- **Job:** closes the open nut of a charged helium inlet against dirt and knocks, in transport and store. The inlet's own valve holds the gas.
- **Nut:** 1-20 UNEF inside, from the inlet's joint face to 11.5 mm in front of it.
- **Joint face:** a flat steel ring, 17.6 mm inside and 22.7 mm outside, on which the plug may bear.
- **Valve:** stands out of that ring. Its sleeve is up to 16.9 mm wide and reaches 8.2 mm; the stem in its middle reaches 8.9 mm. Neither may be touched: pushing the sleeve in would lose the charge.
- **Handling:** screwed in and out by hand, and used again for the return journey.
- **Environment:** damp air, vans and warehouses.

A solid plug would stop on the stem, less than 3 mm into the nut, so this one is hollow. Its 18 mm bore clears the sleeve by 0.55 mm a side, and the floor lies 9.9 mm in, 1 mm beyond the stem. The rim bears on the joint face before anything can touch the valve.

The thread is 10.5 mm long, nearly the nut's full depth, with a lead-in at the tip and a 2.5 mm relief at the head. The head starts 13 mm from the joint face. That leaves 1.5 mm to the nut, so the rim always seats first.

For grip, the head is 26.5 mm wide and 7.5 mm long, with a rolled diamond knurl and chamfered edges. The plug is turned from free-cutting steel bar, whose thread stands rough handling, and is zinc plated against damp. It has no rubber seal, because it only has to keep dirt out.

The model, in build123d:

```python
"""Dust plug. z runs outward from the inlet, whose joint face lies at z = 17."""

from build123d import *

THREAD_D = 25.4
LEAD_IN = 0.9
UNDERCUT_W = 2.5
UNDERCUT_D = 23.6
GASKET_DEPTH = 1.9
STROKE = 6
FEMALE_TIP = 17
STEM_PROUD = 1
PLUG_BORE = 18
PLUG_D = 26.5
PLUG_Z = 30
PLUG_TOP = 37.5
KNURL_EDGE = 0.8
SLEEVE_TIP = FEMALE_TIP + GASKET_DEPTH + STROKE
STEM_TIP = SLEEVE_TIP + STEM_PROUD
PLUG_FLOOR = STEM_TIP + 1


def cone(d, z, to_d, way=-1):
    """The ends of a cone, as (diameter, z); it runs 'way' along z for each millimetre of radius."""
    return [(d, z), (to_d, z + way * abs(to_d - d) / 2)]


PLUG_SHANK = [*cone(THREAD_D - 2 * LEAD_IN, FEMALE_TIP, THREAD_D, 1), (THREAD_D, PLUG_Z - UNDERCUT_W),
              (UNDERCUT_D, PLUG_Z - UNDERCUT_W), (UNDERCUT_D, PLUG_Z), (THREAD_D, PLUG_Z), (THREAD_D, PLUG_Z + KNURL_EDGE)]
UP = (Align.CENTER, Align.CENTER, Align.MIN)


def half_section(contour):
    """The face between a turned contour and its axis."""
    points = [(0, contour[0][1]), *contour, (0, contour[-1][1])]
    return Face(Wire.make_polygon([(d / 2, 0, z) for d, z in points]))


with BuildPart() as part:  # the head's diamond knurl is rolled on the lathe and drawn plain
    with Locations((0, 0, PLUG_Z)):
        Cylinder(PLUG_D / 2, PLUG_TOP - PLUG_Z, align=UP)
    chamfer(part.edges().filter_by(GeomType.CIRCLE), KNURL_EDGE)
    revolve(half_section(PLUG_SHANK))
    with Locations((0, 0, FEMALE_TIP)):  # clears the sleeve, so that the valve stays shut
        Cylinder(PLUG_BORE / 2, PLUG_FLOOR - FEMALE_TIP, align=UP, mode=Mode.SUBTRACT)

result = part.part
```
